To eject a tip from an electronic pipette, a bar carries the thumb's push from a key down past the motor to a sleeve, over 6 mm and with up to 45 N. Heights count from the underside of the chassis's web, which must stop the bar on its way back up: 2.8 mm holes guide it from 0 to 1.8 mm and from 49.8 to 51.8 mm, a return spring 3.0 mm wide inside surrounds it above that, and the key has a 2.6 mm socket from 85.3 to 91.3 mm with an M2 x 0.4 thread 6.5 mm deep beyond. The sleeve waits 1.2 mm below the web, in a space 3.7 mm wide, and bar and key must come out while the handle is shut; 20,000 a year, in laboratory air.

A long thin bar under 45 N might buckle, so that comes first. At 2.5 mm diameter, even if nothing guided it over its 91.3 mm, it would hold π² x 193,000 x 1.92 / 91.3² = 440 N. The same diameter passes the 2.8 mm holes and the spring.

The upper end is reduced to an M2 thread 5.5 mm long. The shoulder below it bears on the socket's floor with 45 / 1.77 mm² = 25 MPa, and the full 2.5 mm shank sits in the socket, which keeps bending off the thread.

The lower end is a head of 3.4 mm. It is wider than the guide hole, so the web stops it, and still fits the 3.7 mm space. It is 1.2 mm high and fills the gap to the sleeve. A 0.6 mm slot in it takes a screwdriver from below, so bar and key come apart with the handle shut.

The shape is that of a long screw, so its head is cold headed on 2.5 mm wire of stainless 304. The thread is thinner than the shank, though: its 1.7 mm blank takes away 1 - (1.7 / 2.5)² = 54% of the section, too much for one open extrusion. That end is therefore turned down, which also leaves the shoulder square, and its thread is rolled.

The part in CadQuery (millimetres):

```python
"""Push bar."""

import cadquery as cq

WEB = 159.2
BLANK_D, LEAD_IN = 1.7, 0.2  # blank on which the M2 thread is rolled; the thread's point ends this far inside the blank's radius and is twice as long
BAR_D = 2.5
BAR_HEAD = 3.4
BAR_FOOT = 1.2
BAR_TOP = 250.5
BAR_THREAD = (2, 0.4, 5.5)
BAR_SLOT = 0.6


def threaded_end(size, foot):
    """Corners (r, z) of a rolled thread above a shoulder, with its run-out and point."""
    (d, pitch, long), blank = size, BLANK_D / 2
    return [(blank, foot), (blank, foot + pitch), (d / 2, foot + pitch), (d / 2, foot + long - 2 * LEAD_IN), (blank - LEAD_IN, foot + long), (0, foot + long)]


r, top = BAR_D / 2, BAR_TOP - WEB
bar = (
    cq.Workplane("XZ")
    .polyline([(0, -BAR_FOOT), (BAR_HEAD / 2, -BAR_FOOT), (BAR_HEAD / 2, 0), (r, 0), (r, top), *threaded_end(BAR_THREAD, top)])
    .close()
    .revolve(360, (0, 0), (0, 1))
)
slot = cq.Workplane("XY", origin=(0, 0, -BAR_FOOT)).rect(2 * BAR_HEAD, BAR_SLOT).extrude(BAR_FOOT / 2)

result = bar.cut(slot)
```
